At the nose of a robot wrist a crossed roller bearing carries the tool flange. The retainer holds the bearing's outer ring and the shaft seal in front of it. Datum: the end face of the bearing's sleeve.

- Sleeve: 72 mm outside, 55 mm bore, six M3 threads on a 63.5 mm circle.
- The bearing's outer ring, 55 mm across, ends 1.0 mm below the datum.
- Seal 40 × 47 × 4, on a 40 mm journal.
- The tool flange, 63 mm across, turns 5 mm above the datum.
- It carries half of a mark for the tool's zero position, a 4 mm slot in its rim. At zero this stands midway between two of the sleeve's threads.
- Load: 10 kg, centred 124 mm ahead of the bearing and 50 mm off its axis.
- Coolant and chips. 300 needed yearly.

There are only 5 mm between the sleeve and the turning flange, so the ring has to be thin and its screws flush. I turn it from C45.

Its spigot is 1.1 mm long where the bearing lies 1.0 mm deep. The ring therefore bears on the bearing first and clamps it, with 0.1 mm left open at the sleeve. Coolant would creep through this gap to the bearing, so the sleeve's end face gets a bead of flange sealant, round the bore and each thread, before the ring goes on. The bead fills the 0.1 mm, and is laid anew whenever the ring has been off. The flange above is 3.9 mm thick, which leaves 1 mm to the tool flange. A straight 47 mm bore holds the seal.

The load's centre lies 134 mm from the bearing's, so it tilts the bearing with up to 98 N × 0.134 m = 13.1 N m. If the screws took all of it, the worst would see 4 × 13.1/(6 × 0.0635) = 138 N, little for an M3. Countersunk heads keep them below the face.

The outside is 72 mm, flush with the sleeve. A 4 mm slot, 2.5 deep, lies between two screws as the zero mark. Paint protects the ring.

The model, in FreeCAD:

```python
"""J6 retainer. z runs outward along the bearing's axis from the wrist's centre; the datum, the sleeve's end face, lies at z = 82."""

import math
import FreeCAD as App
import Part
from FreeCAD import Vector

CLEAR = {3: 3.4}  # ISO 273, medium
SLIP = 0.04
NIP = 0.1  # left open beside a bearing's ring, so that what clamps it bears on the ring; flange sealant fills it


def polar(r, angle):
    return r * math.cos(math.radians(angle)), r * math.sin(math.radians(angle))


def circle_of(count, across, start=0):
    return [polar(across / 2, start + 360 * k / count) for k in range(count)]


def spun(points):
    """The solid about z whose half section runs through (r, z)."""
    corners = [Vector(r, 0, z) for r, z in points]
    half = Part.Face(Part.makePolygon(corners + corners[:1]))
    return half.revolve(Vector(0, 0, 0), Vector(0, 0, 1), 360)


NOTCH_W, NOTCH_L = 4, 10


def notch(at, r, angle, depth):
    """Half of a zero mark: a slot across a rim, from the radius r outward. With the axis at zero, a gauge blade drops into both halves."""
    w, floor = NOTCH_W / 2, at - depth
    a, b = Vector(r + w, w, floor), Vector(r + w, -w, floor)
    c, d = Vector(r + NOTCH_L, -w, floor), Vector(r + NOTCH_L, w, floor)
    outline = Part.Wire([
        Part.Arc(a, Vector(r, 0, floor), b).toShape(),
        Part.LineSegment(b, c).toShape(),
        Part.LineSegment(c, d).toShape(),
        Part.LineSegment(d, a).toShape(),
    ])
    slot = Part.Face(outline).extrude(Vector(0, 0, depth))
    slot.rotate(Vector(0, 0, 0), Vector(0, 0, 1), angle)
    return slot


WRIST_HALF = 36
CUP_L = 21.4
CUP_SEAT = 45.6  # the reducer's seat in the sleeve, from the wrist's centre
RETAINER_SCREWS = circle_of(6, 63.5, 30)
DISC_T = 4
ROLLER_S = CUP_SEAT + CUP_L + DISC_T
ROLLER_OD = 55
ROLLER_W = 10
SLEEVE_END = ROLLER_S + ROLLER_W + 1
NOSE_END = 86

start = ROLLER_S + ROLLER_W
shoulder = SLEEVE_END + NIP
spigot_r = (ROLLER_OD - SLIP) / 2
bore_r = 47 / 2
edge = 0.3

retainer = spun([
    # outside, upward
    (spigot_r - edge, start),
    (spigot_r, start + edge),
    (spigot_r, shoulder),
    (WRIST_HALF - edge, shoulder),
    (WRIST_HALF, shoulder + edge),
    (WRIST_HALF, NOSE_END - edge),
    (WRIST_HALF - edge, NOSE_END),
    # bore, downward
    (bore_r + edge, NOSE_END),
    (bore_r, NOSE_END - edge),
    (bore_r, start + edge),
    (bore_r + edge, start),
])

hole_r = CLEAR[3] / 2
sunk_r = (2.24 * 3 + 0.1) / 2  # countersink for an ISO 10642 head
screw_hole = spun([
    (0, NOSE_END),
    (sunk_r, NOSE_END),
    (hole_r, NOSE_END - (sunk_r - hole_r)),
    (hole_r, SLEEVE_END),
    (0, SLEEVE_END),
])
for x, y in RETAINER_SCREWS:
    retainer = retainer.cut(screw_hole.translated(Vector(x, y, 0)))

retainer = retainer.cut(notch(NOSE_END, 32, 120, depth=2.5))

result = retainer
Part.show(result)
```
